Behind a servo motor sit a brake and an encoder board, and these need a cover that also carries the motor's two plugs. 900 a year; indoors, inside a closed machine.

Distances are in mm from the shoulder that the cover butts on, toward the rear.

- Seat: 75.9 across and 7 long; the shoulder is 79 across. Two M3 screws enter radially at 3.5, on opposite sides.
- The encoder's screw heads end at 43.6. Behind them the leads need about 8 of free height.
- Two angled plugs sit on the rear, 22 either side of the axis, on a line at right angles to the two radial screws. One has a 16 mm spigot, the other 12, both 5 long. Each has a 26 mm square flange 3 thick, with four M3 x 8 screws at 20 pitch.
- Plugs are pulled by hand, and the cover must not give.
- The motor's leads inside carry 200 V, so the cover must be earthed. Its seat is bare aluminium, earthed through the motor.

The seat is round and the cover slides on along the axis, so I turn a cup from 6061 bar and anodise it. At 900 a year that needs no press tool, and one piece gives both a thin wall and a thick end.

Anodised all over, the cup has no sure earth, because the coat insulates. So the first 7 mm of its bore, the seat's whole length, are masked before it is anodised, and the two M3 screws clamp bare metal on the motor's bare seat.

The wall is 1.5 mm: 76 mm inside for the seat, 79 mm outside to lie flush with the shoulder. It encloses the parts and carries a plug's pull to the two M3 screws.

The end is 5 mm thick. An M3 x 8 screw through a 3 mm flange has 5 mm left, so the threads are cut straight into the end without nuts, and the plugs' 5 mm spigots finish flush inside. The end's inner face is at 52 mm, 8.4 mm behind the encoder's screws, which is the room for the leads. In all the cup is 57 mm long. Both plug flanges fit on its end: their outer corners lie within a radius of 37.3 mm, inside the rim at 39.5 mm.

The part in CadQuery (millimetres):

```python
"""Motor cover, with z along the motor's axis toward the rear. The shoulder that it butts on is at z = 108."""

import cadquery as cq

EDGE = 0.5
CLEAR = {3: 3.4, 4: 4.5, 5: 5.5, 6: 6.6, 8: 9}
MOTOR_D = 79
SHIELD_Z = (98, 108, 115)
COVER_BORE = 76
COVER_END = (160, 165)
MOTOR_PLUG_Y = 22
PLUG_SPIGOTS = (16, 12)
PLUG_SCREW_PITCH = 20

COVER_SCREW_Z = (SHIELD_Z[1] + SHIELD_Z[2]) / 2
PLUG_HOLES = [(d, (0, side * MOTOR_PLUG_Y)) for d, side in zip(PLUG_SPIGOTS, (1, -1))]
PLUG_FLANGE_SCREWS = [(i * PLUG_SCREW_PITCH / 2, j * PLUG_SCREW_PITCH / 2) for i in (-1, 1) for j in (-1, 1)]
PLUG_SCREWS = [(x + dx, y + dy) for _, (x, y) in PLUG_HOLES for dx, dy in PLUG_FLANGE_SCREWS]

# The bore's first 7 mm are masked from the anodising: there the cover is earthed on the motor's bare seat
shoulder = cq.Workplane("XY", origin=(0, 0, SHIELD_Z[1]))
bore = shoulder.circle(COVER_BORE / 2).extrude(COVER_END[0] - SHIELD_Z[1])
cover = (
    shoulder.circle(MOTOR_D / 2)
    .extrude(COVER_END[1] - SHIELD_Z[1])
    .cut(bore)
    .faces("<Z or >Z")
    .edges()
    .chamfer(EDGE)
)

cover_screws = (
    cq.Workplane("YZ", origin=(0, 0, COVER_SCREW_Z))
    .circle(CLEAR[3] / 2)
    .extrude(MOTOR_D / 2, both=True)
)
cover = cover.cut(cover_screws)

end = cq.Workplane("XY", origin=(0, 0, COVER_END[0]))
for d, at in PLUG_HOLES:
    cover = cover.cut(end.pushPoints([at]).circle(d / 2).extrude(COVER_END[1] - COVER_END[0]))
cover = cover.cut(end.pushPoints(PLUG_SCREWS).circle(3 / 2).extrude(COVER_END[1] - COVER_END[0]))

result = cover
```
